Design the cover for a pressed-glass pickle jar on a silver-coloured stand. It keeps out dust and flies and need not seal. Quantity: 1,500 a year.

Datum: the top of the jar's lip, and its axis.
- The neck is 73.6 mm outside and the mouth 65 mm, with 1.2 mm rounds on the lip. The jar's shoulder is 8.2 mm below the lip. The cover must rest on the lip, not the shoulder.
- Glass varies: allow 0.5 to 1.5 mm of play on diameter.
- A knob is fixed at the centre. It has a spigot 4.6 mm in diameter and 3 mm long under a 17 mm base.
- A handle passes overhead, so the cover may rise 27 mm above the lip at most. It leaves forwards between legs 92 mm apart.
- One hand lifts it; its own weight holds it down.
- Vinegar vapour, hand washing, leaf-and-flower ornament.

A loose cap with a skirt is enough, since nothing has to seal. I spin it from 1 mm brass C260 and silver it once the knob is soldered in. A chuck is cheap enough for 1,500 a year.

The skirt's bore is 75 mm, which gives 1.4 mm of play. It hangs 7 mm below the ledge that rests on the lip, and so stops 1.2 mm above the shoulder. The dome rises 18 mm above the lip, and the whole lid is 77 mm across.

A 5 mm centre hole takes the spigot with 0.4 mm to spare, and serves the spinning too. The spigot passes 2 mm through the sheet, so it can be soldered from inside.

Five engraved vine sprigs, two ring lines and 72 short reeds decorate it. The deepest cut is 0.25 mm, leaving 0.75 mm of metal. The crease under the raised centre has an outside radius of only 0.5 mm. That strains the sheet about 50%, so it may need annealing; it carries no load.

The model, in CadQuery:

```python
"""Lid. z = 0 is the skirt's lower edge; the top of the jar's lip is at z = LID_LEDGE."""

from math import cos, radians, sin, tan
import cadquery as cq
from cadquery import Vector

SHEET = 1.0  # thickness of the brass
SPIGOT_HOLE = 5.0
LID_H, LID_LEDGE, LID_BORE_R = 25.0, 7.0, 37.5
LID = [(0, LID_H - SHEET, 0), (8.2, LID_H - SHEET, 1), (12.5, 20.8, 20), (17.1, 18.4, 1), (17.3, 16.4, 1.5), (26.3, 13.2, 40),
       (31.8, 8.9, 2), (33, LID_LEDGE, 2), (LID_BORE_R, LID_LEDGE, 1), (LID_BORE_R, 0, 0)]
GRAVER_R, CUT_DEPTH, LINE_DEPTH = 0.75, 0.25, 0.18
SPRIG_L, PETALS, DAISY_R = 33.0, 10, (1.2, 3.4)
VINE = [((-8, 0), (8, 0), -4.2), ((8.4, 0.4), (24.6, 0.4), 2.6)]  # each cut: start, end, sideways bow
LEAVES = [((16.5, 1.8), (16.5, -4.2), 0), ((15.6, 1.4), (13.4, -3.8), 0.4), ((17.4, 1.4), (19.6, -3.8), -0.4),
          ((14.4, 1.2), (10.6, -2.2), 0.4), ((18.6, 1.2), (22.4, -2.2), -0.4), ((6.8, -3.2), (11.6, -4.2), 0.3),
          ((5.4, -0.6), (4.8, 4.2), -0.3), ((6.8, 0.2), (7.8, 4.4), 0.3), ((9, 2.4), (13, 4.4), 0.3),
          ((-5.4, -0.6), (-4.8, 4.2), 0.3), ((-6.8, 0.2), (-7.8, 4.4), -0.3), ((24, 2.4), (20, 4.4), -0.3),
          ((-6.8, -3.2), (-11.6, -4.2), -0.3)]
LID_SPRIGS, LID_VINE, LID_LINES, LID_DAISY = 5, 30.3, (24.4, 36.2), -5  # along the profile; degrees
LID_REEDS, LID_REED = 72, (21.6, 23.9)


def left(v):
    """The unit vector square to v, on its left."""
    return Vector(-v.y, v.x).normalized()


def corners(rows, out=0):
    """Start, middle and end of each corner's arc, moved out to the left of the line."""
    arcs = []
    for a, p, b in zip(rows, rows[1:], rows[2:]):
        corner, radius = Vector(p[0], p[1]), p[2]
        before = (corner - Vector(a[0], a[1])).normalized()
        after = (Vector(b[0], b[1]) - corner).normalized()
        inward = (after - before).normalized()
        half = before.getAngle(after) / 2
        start = corner - before * (radius * tan(half))
        middle = corner + inward * (radius / cos(half) - radius)
        end = corner + after * (radius * tan(half))
        moved = [q + left(d) * out for q, d in ((start, before), (middle, before + after), (end, after))]
        arcs.append([(q.x, q.y) for q in moved])
    return arcs


def profile(rows):
    """A line through (x, y, corner radius) rows."""
    line = cq.Workplane("XY").moveTo(*rows[0][:2])
    for start, middle, end in corners(rows):
        line = line.lineTo(*start).threePointArc(middle, end)
    return line.lineTo(*rows[-1][:2]).wire().val()


def graver_at(wall, along, angle, depth):
    """The graver's centre when it is sunk into the outside of a turned wall; angle 0 is the front."""
    share = along / wall.Length()
    centre = wall.positionAt(share) + left(wall.tangentAt(share)) * (SHEET + GRAVER_R - depth)
    r, z = centre.x, centre.y
    return Vector(r * sin(radians(angle)), -r * cos(radians(angle)), z)


def sprig(wall, middle, count, daisy):
    """The cuts of one sprig, as arcs that dip into the wall and run out to a point at both ends."""
    rays = [Vector(-sin(radians(360 * k / PETALS)), cos(radians(360 * k / PETALS))) for k in range(PETALS)]
    cuts = [(Vector(*a), Vector(*b), bow) for a, b, bow in VINE + LEAVES] + [(ray * DAISY_R[0], ray * DAISY_R[1], 0) for ray in rays]
    arcs = []
    for a, b, bow in cuts:
        belly = (a + b) * 0.5 + left(b - a) * bow
        points = [graver_at(wall, middle - p.y, daisy + 360 * p.x / SPRIG_L / count, depth) for p, depth in ((a, -0.02), (belly, CUT_DEPTH), (b, -0.02))]
        arcs.append(cq.Edge.makeThreePointArc(*points))
    return arcs


def lid_reed(angle=0):
    start, end = LID_REED
    wall = profile(LID)
    return cq.Edge.makeThreePointArc(*[graver_at(wall, along, angle, depth) for along, depth in ((start, -0.02), ((start + end) / 2, LINE_DEPTH), (end, -0.02))])


def engraved(shell, wall, lines, patterns):
    """The shell with ring lines, and with each (arc, count) of patterns cut all round."""
    piece = shell
    for along in lines:
        centre = graver_at(wall, along, 90, LINE_DEPTH)
        piece = piece.cut(cq.Workplane(obj=cq.Solid.makeTorus(centre.x, GRAVER_R, Vector(0, 0, centre.z))))
    for arc, count in patterns:
        start = cq.Plane(origin=arc.positionAt(0), normal=arc.tangentAt(0))
        cut = cq.Workplane(start).circle(GRAVER_R).sweep(cq.Workplane(obj=arc)).val()
        around = cq.Workplane("XY").polarArray(0, 0, 360, count).eachpoint(lambda loc: cut.moved(loc))
        piece = piece.cut(around, clean=False)
    return piece


def spun(rows):
    (x0, y0), (x1, y1) = rows[0][:2], rows[-1][:2]
    shell = cq.Workplane("XZ").moveTo(x0, y0)
    for start, middle, end in corners(rows):
        shell = shell.lineTo(*start).threePointArc(middle, end)
    shell = shell.lineTo(x1, y1).lineTo(x1 + SHEET, y1)
    for start, middle, end in reversed(corners(rows, SHEET)):
        shell = shell.lineTo(*end).threePointArc(middle, start)
    return shell.lineTo(x0, y0 + SHEET).close().revolve(360, (0, 0, 0), (0, 1, 0))


lid = spun(LID).cut(cq.Workplane("XY").circle(SPIGOT_HOLE / 2).extrude(LID_H + SHEET))
cuts = sprig(profile(LID), LID_VINE, LID_SPRIGS, LID_DAISY)

result = engraved(lid, profile(LID), LID_LINES, [(arc, LID_SPRIGS) for arc in cuts] + [(lid_reed(), LID_REEDS)])
```
